- The root joint of a robot finger: it lets the finger swing ±20° sideways and curl from 0 to 86°.
- Datum: curl axis y at x 0, z 0; z runs along the straight finger, and the palm is toward −x.
- Swing axis: a 4 mm shoulder screw along x at z −14, its shoulder from x −6 to 2, between a flat face, which ends at z −9.5, and a 7 mm head.
- Finger: forked, 8.6 mm between its lugs, on a 2 mm steel pin that is fixed in the finger. Its drive lever, 5 mm wide and rounded to 2.5 mm radius, starts at x 5.1, z −4.7 and moves away toward +z.
- Coupling link: 2.4 mm thick, 2.5 mm end radius, turning on a 2 mm pin at x −4.5, z −4.2, which this piece holds by one end, knurled to 2.1 mm.
- Two push rods load the curl pin with about 65 N, the link its own pin with 30 N.
- Made 400 times a year.

Two crossed axes only 14 mm apart, plus a link pivot, have to fit between the finger's lugs. I make one solid PETG piece 8 mm wide, which leaves 0.3 mm on each side. It is printed on its side in 0.1 mm layers, so the two cross-pin holes stand upright and can be drilled true.

The foot is an 8 mm round boss, 7.8 mm long on the screw's 8 mm shoulder, with a 4.2 mm hole. So the screw can be tight and the gimbal still swings.

The curl pin turns here, so its hole is 2.2 mm. The link's pin is held here, so its hole is 2.0 mm, and the knurled end bites in its lug. A 3 mm slot down the middle takes the link and leaves two lugs of 2.5 mm. When the fingertip presses, the link pushes the finger the same way as the rods, so on the curl pin they see up to (65 + 30) / (2 × 5) = 9.5 MPa, about a fifth of PETG's yield strength.

The back stops at x 1.9 below the curl axis, which leaves 0.7 mm to the finger's drive lever when the finger is straight.

The part in CadQuery (millimetres):

```python
"""Finger gimbal."""

import cadquery as cq

SWING_Z = -14
PIVOT_X = -6
PIVOT_L = 8
LINK_ROOT = (-4.5, -4.2)
PIN_D = 2
PIN_PLAY = 0.2
SLOT_W = 3
GIMBAL_W = 8
FAR = 80

low, high = PIVOT_X + 0.1, PIVOT_X + PIVOT_L - 0.1

# Side profile: web, pin boss and link boss
gimbal = (
    cq.Workplane("XZ")
    .polyline([(low, SWING_Z), (high, SWING_Z), (high, -4), (3, -1), (-2.2, 2.3), (-6.6, -2.7), (low, -6.5)])
    .close()
    .extrude(GIMBAL_W / 2, both=True)
)
gimbal = gimbal.union(cq.Workplane("XZ").circle(3.2).extrude(GIMBAL_W / 2, both=True))
gimbal = gimbal.union(cq.Workplane("XZ").moveTo(*LINK_ROOT).circle(2.6).extrude(GIMBAL_W / 2, both=True))

# Swing barrel
gimbal = gimbal.union(
    cq.Workplane("YZ", origin=(low, 0, SWING_Z)).circle(GIMBAL_W / 2).extrude(high - low)
)

# Link slot
gimbal = gimbal.cut(
    cq.Workplane("XY", origin=(0, 0, LINK_ROOT[1] - 3))
    .box(2 * FAR, SLOT_W, FAR, centered=(True, True, False))
)

# Pivot bore
gimbal = gimbal.cut(
    cq.Workplane("YZ", origin=(PIVOT_X, 0, SWING_Z)).circle((4 + PIN_PLAY) / 2).extrude(PIVOT_L)
)

# Pin holes
gimbal = gimbal.cut(cq.Workplane("XZ").circle((PIN_D + PIN_PLAY) / 2).extrude(FAR, both=True))
gimbal = gimbal.cut(cq.Workplane("XZ").moveTo(*LINK_ROOT).circle(PIN_D / 2).extrude(FAR, both=True))

result = gimbal
```
